At the top of a robot's trunk one piece joins the frame's uprights to both shoulders and carries the neck. Datum: the neck's axis, x to the sides.
- Below: two upright steel tubes, 20 mm in x by 40 mm, at x = ±30, welded on.
- Also below: two upright steel shoulder plates, 4 mm thick and 70 mm wide, outer faces at x = ±114, welded on.
- Above: the neck shaft's flange, 44 mm across, with a pilot of 18 mm and four M5 threads on a 32 mm circle, at 45° to x. Its screws come from below, and cables pass through its bore.
- Also above: a ring held by two M4 screws from above, at x = ±35.
- Load on each shoulder plate: 16.4 N m about x, and 53 N downward at x = 215.
- 200 a year.

Everything below it ends at one level, so a flat plate will do: 224 x 70 mm, laser-cut from 4 mm S355 and powder-coated with the welded frame.

Between tube and shoulder plate it both bends and twists. Bending is 53 N × 175 mm / 187 mm³ = 50 MPa. Twisting is 16,400 × 4 / 1,493 = 44 MPa. Together they come to about 91 MPa, far below the 355 MPa yield. Stiffness is the weaker side: over the free 70 mm the plate twists by about 0.55°, which is accepted.

The plate ends at x = ±112, in the middle of each shoulder plate's thickness. The 2 mm step left there takes the weld. The centre hole is 18.2 mm for the shaft's pilot, with four clearance holes of 5.5 mm round it. The ring's two holes are tapped M4, so no nuts have to be held underneath. These two and the centre hole are plugged for the powder-coating: a coat of 0.1 mm on the wall would take up all of the pilot's 0.2 mm clearance, and clog the threads.

The part in build123d (millimetres):

```python
"""Yoke. Joins the spines and the shoulder plates, and carries the neck."""

import math
from build123d import *

SIDES = (1, -1)  # left (+x), right
CLEAR = {3: 3.4, 4: 4.5, 5: 5.5, 6: 6.6}  # clearance holes by thread
PLATE_T = 4
YOKE_X = 114
YOKE_W = 70
RING_SCREW = 35
SHAFT_PCD = 32
SHAFT_PILOT = 18


def sin(degrees):
    return math.sin(math.radians(degrees))


def cos(degrees):
    return math.cos(math.radians(degrees))


def polar(r, angle):
    return r * cos(angle), r * sin(angle)


def circle_of(r, count, first=45):
    return [polar(r, first + 360 * k / count) for k in range(count)]


def rounds(points, d, mode=Mode.SUBTRACT):
    """Circles in the sketch being drawn."""
    with Locations(*points):
        Circle(d / 2, mode=mode)


def both_sides(point):
    return [(s * point[0], point[1]) for s in SIDES]


SHAFT_SPOTS = circle_of(SHAFT_PCD / 2, 4)

with BuildPart() as yoke:
    with BuildSketch():
        RectangleRounded(2 * YOKE_X - PLATE_T, YOKE_W, 1)
        rounds([(0, 0)], SHAFT_PILOT + 0.2)
        rounds(SHAFT_SPOTS, CLEAR[5])
        rounds(both_sides((RING_SCREW, 0)), 4)
    extrude(amount=PLATE_T)

result = yoke.part
```
